In a cryopump's cold head, this piece takes up about 21 W at 80 K, most of it from a radiation shield, and passes it to helium expanding inside the cylinder. Measured up from its underside, a steel tube of 60 mm outside and 58 mm bore stands above it from 10 mm, and one of 32 mm outside and 30 mm bore hangs below with its upper end at 7 mm; a displacer with a piston seal is lowered through into the smaller bore, while the gas ports of another, moving in the larger, rise to 56.5 mm. The shield's floor, with a 60 mm eye and six 4.5 mm holes on a 77 mm circle, lies against the underside; the warm flange starts at 145 mm, the head enters its vessel through a 90 mm bore, the helium reaches 26 bar against high vacuum, and 400 are needed a year.

Heat has to cross from a bolted shield into moving gas, so the station is OFHC copper, turned from bar, with both tubes brazed in.

A sleeve 68 mm across surrounds the upper tube as far as 56.5 mm, the highest position of the gas ports' centres. Through the tube's 1 mm wall the heat then costs only 21 W × 1 mm / (8 W/m K × 85 cm²) = 0.3 K. A longer sleeve would shorten the 88 mm of bare steel below the warm flange and let in more heat.

The lower socket is 7 mm deep. At 26 bar the tube pulls with 2.6 MPa × 707 mm² = 1.8 kN, which is 2.6 MPa over 704 mm² of braze. Above it a cone narrows from 32 to 30 mm and leads the piston seal into its bore.

The 86 mm flange passes the 90 mm bore with 2 mm all round. It is 9 mm thick, which gives the six M4 threads length in soft copper.

The model, in build123d:

```python
"""First station."""

from collections import namedtuple
from math import cos, radians, sin
from build123d import *

BORE_1, BORE_2, TUBE_WALL, BRAZE_GAP = 58, 30, 1, 0.1
STATION_T = 9
STATION_FLOOR = 10
STATION_1_D = 86
STATION_1_PCD = 77
SLEEVE_1_D = 68
TUBE_2_SOCKET = 7
THROW, END_GAP = 12.5, 2  # stroke 25
PACK_1_Z = 23
PACK_2_Z = 25
PLENUM = 7
PORT_1_Z, PORT_2_Z = PACK_1_Z - PLENUM / 2, PACK_2_Z - PLENUM / 2
STATION_1_H, STATION_2_H = (STATION_FLOOR + END_GAP + 2 * THROW + z for z in (PORT_1_Z, PORT_2_Z))  # copper lies round the gas gap over the whole stroke
Holes = namedtuple("Holes", "at way d depth pitch kind", defaults=(0, "through"))
UP = (0, 0, 1)


def polar(r, angle, z=0):
    return r * cos(radians(angle)), r * sin(radians(angle)), z


def on_circle(pcd, angles, z=0):
    return [polar(pcd / 2, a, z) for a in angles]


def evenly(n, first=0):
    return [first + 360 * k / n for k in range(n)]


SIXTHS = evenly(6, 30)
STATION_1_HOLES = [Holes(on_circle(STATION_1_PCD, SIXTHS), UP, 4, STATION_T, 0.7)]
STANDING = (Align.CENTER, Align.CENTER, Align.MIN)
CUT = Mode.SUBTRACT


def disc(d, z0, z1, at=(0, 0), mode=Mode.ADD):
    with Locations((at[0], at[1], z0)):
        Cylinder(d / 2, z1 - z0, align=STANDING, mode=mode)


def bore(d, z0, z1, at=(0, 0)):
    disc(d, z0, z1, at, CUT)


def turned(*outline, mode=Mode.ADD):
    with BuildSketch(Plane.XZ) as section:
        Polygon(*outline, align=None)
    revolve(section.sketch, Axis.Z, mode=mode)


def lead_in(d, z, length, flare=0.6):
    """A cone at the mouth z of a bore, over which a seal slides in."""
    turned((0, z), (d / 2 + flare, z), (d / 2, z + length), (0, z + length), mode=CUT)


def drill(*groups):
    for h in groups:
        with Locations(*[Plane(mouth, z_dir=h.way) for mouth in h.at]):
            Cylinder(h.d / 2, h.depth, align=STANDING, mode=CUT)
            if h.pitch and h.kind == "blind":
                Cylinder((h.d - h.pitch) / 2, h.depth + 2 * h.pitch, align=STANDING, mode=CUT)
            if h.kind == "reamed":
                Cylinder(h.d / 2 - 0.1, h.depth + 1, align=STANDING, mode=CUT)
            if h.kind == "pointed":
                with Locations((0, 0, h.depth)):
                    Cone(h.d / 2, 0, 0.3 * h.d, align=STANDING, mode=CUT)


with BuildPart() as p:
    disc(STATION_1_D, 0, STATION_T)
    disc(SLEEVE_1_D, 0, STATION_1_H)
    bore(BORE_1 + 2 * TUBE_WALL + BRAZE_GAP, STATION_FLOOR, STATION_1_H)
    bore(BORE_2 + 2 * TUBE_WALL + BRAZE_GAP, 0, TUBE_2_SOCKET)
    lead_in(BORE_2, STATION_FLOOR, TUBE_2_SOCKET - STATION_FLOOR, 1)
    drill(*STATION_1_HOLES)

result = p.part
```
